- Passes the push of a lead screw's nut to the plate that carries a gantry beam.
- Datum: the screw's axis, and the plane on which the nut's flange seats.
- Nut: flange 22 mm across and 3.5 mm thick, with four 3.5 mm holes on a 16 mm circle. A 10.2 mm spigot stands 1.5 mm beyond the flange. The 8 mm screw runs on through.
- The carrying plate is 10 mm aluminium, parallel to the screw. Its face is 15 mm behind the axis and starts at the flange's plane. There are 16 mm free behind it.
- A fixed wall stands 24 mm in front of the axis.
- Force: 30 N along the screw, in both directions, reversing with each move.
- Needed: 300 a year.

The nut sits 15 mm off a 10 mm plate. A separate block bridges that gap with far less waste than milling plate and block from one thick piece. It is 6061-T6, milled and anodised.

The block is 30 mm high and 24 mm long. It reaches 12 mm past the screw's axis, enough to back the whole 22 mm flange and still leave 12 mm to the wall. A 10.5 mm bore runs right through for the screw. It leaves 0.15 mm round the nut's spigot, so the nut can settle on the screw's line before its two M3 screws are tightened.

Two M4 screws come through the plate from behind, 20 mm apart, with 6 mm of thread in the block. They lie 17 mm from the nut's seat, beyond the ends of the M3 holes.

The 30 N act 15 mm from the plate and try to tip the block. At worst the M4 screws share 30 × 15 / 7 = 64 N, which is light work for them.

The model, in CadQuery:

```python
"""X nut block."""

import cadquery as cq

SIDES = (-1, 1)
RAIL_15_TOTAL = 16
PLATE_T, X_STAND = 10, 41
SADDLE = X_STAND - RAIL_15_TOTAL
BACK = SADDLE - PLATE_T
PITCH = {3: 0.5, 4: 0.7}

x_nut = (
    cq.Workplane("XY", origin=(0, 0, -3.5))
    .pushPoints([(s * 8, 0) for s in SIDES])
    .circle(3 / 2)
    .extrude(10 + 4 * PITCH[3])
)
x_block = (
    cq.Workplane("XZ", origin=(0, SADDLE, 0))
    .pushPoints([(s * 10, 17) for s in SIDES])
    .circle(4 / 2)
    .extrude(16 + 4 * PITCH[4])
)

result = (
    cq.Workplane("XY")
    .box(30, BACK + 12, 24, centered=(True, False, False))
    .translate((0, -12, 0))
    .cut(cq.Workplane("XY").circle(10.5 / 2).extrude(24))
    .cut(x_nut)
    .cut(x_block)
)
```
